Twelve wheels of a toddler's train turn on six axles, each made of two halves joined inside the wooden chassis. You design the half that enters the other.

Its counterpart is a steel sleeve, 4 mm across and 29.3 mm long under its head, with a bore of 2.9 mm (±0.03) that is 8 mm deep with a flat floor. Joined, the heads' undersides must be 50.6 mm apart, set without measuring.

The pin passes a wheel with a 4.5 mm bore, whose outer recess is 7 mm across and 3.2 mm deep, a nylon washer 0.8 mm thick with a 4.3 mm bore, and a 4.2 mm hole in the chassis.

Loads: 90 N pulling the wheel outward; 48 N on the wheel, up to 8.2 mm outside the chassis.

Damp and saliva are normal. Quantity: 120,000 a year.

Pressing until something bottoms sets the length without a gauge. The spigot is 8.5 mm long for an 8 mm bore, so its tip lands on the floor while the shoulder stays clear of the sleeve. The shank is then 50.6 - 29.3 + 8 = 29.3 mm long.

The spigot measures 3 mm over a straight knurl, at least 0.07 mm tight in the widest bore. Its last 1 mm tapers to 2.3 mm to find the hole. The grip is estimated at about 490 N, to be tested.

The neck beside the joint is the weakest section. The wheel's load bends it to about 48 x 8.2 / 2.65 mm³ = 150 MPa, which low-carbon steel bears. The rest of the shank is 4 mm, loose in chassis and wheel.

The domed head, 6.1 mm across and 2.7 mm high, overlaps the wheel's bore and fits the recess. The pin is cold headed, the knurl rolled and the whole nickel plated, which suits the number.

The part in FreeCAD (millimetres):

```python
"""Axle pin."""

import math

import FreeCAD as App
import Part
from FreeCAD import Vector

WHEEL_W = 12
RECESS_DEPTH = 3.2
END_PLAY = 0.7
WASHER_T = 0.8
HEAD_D, HEAD_H, HEAD_RIM, HEAD_FILLET = 6.1, 2.7, 0.5, 0.2
AXLE_D = 4
SLEEVE_DEPTH = 8
SPIGOT_D, SPIGOT_L, SPIGOT_TIP_D, SPIGOT_CONE_L = 3, 8.5, 2.3, 1  # the pin's end, measured over its straight knurl
CHASSIS_W = 30
HEAD_OUT = WASHER_T + END_PLAY + WHEEL_W - RECESS_DEPTH
SHANK_L = HEAD_OUT + (CHASSIS_W + SLEEVE_DEPTH) / 2
PIN_END = [(0, 0), (SPIGOT_TIP_D / 2, 0), (SPIGOT_D / 2, SPIGOT_CONE_L), (SPIGOT_D / 2, SPIGOT_L),
           (AXLE_D / 2, SPIGOT_L + SPIGOT_CONE_L)]

# domed head: a sphere centred on the axis, through the top and the rim
dome_h = HEAD_H - HEAD_RIM
dome_r = ((HEAD_D / 2) ** 2 + dome_h ** 2) / (2 * dome_h)
dome_a = math.atan2(dome_h, HEAD_D / 2)
dome_mid = Vector(dome_r * math.sin(dome_a), 0, HEAD_H - dome_r + dome_r * math.cos(dome_a))

points = (
    [Vector(0, 0, HEAD_H)]
    + [Vector(r, 0, z - SHANK_L) for r, z in PIN_END]
    + [Vector(AXLE_D / 2, 0, 0), Vector(HEAD_D / 2, 0, 0), Vector(HEAD_D / 2, 0, HEAD_RIM)]
)
dome = Part.Arc(points[-1], dome_mid, points[0]).toShape()
profile = Part.Wire(Part.makePolygon(points).Edges + [dome])
half = Part.Face(profile).revolve(Vector(0, 0, 0), Vector(0, 0, 1), 360)

# both edges of the head's underside
underside = [e for e in half.Edges if all(abs(v.Z) < 1e-5 for v in e.Vertexes)]
half = half.makeFillet(HEAD_FILLET, underside)

result = half
Part.show(result)
```
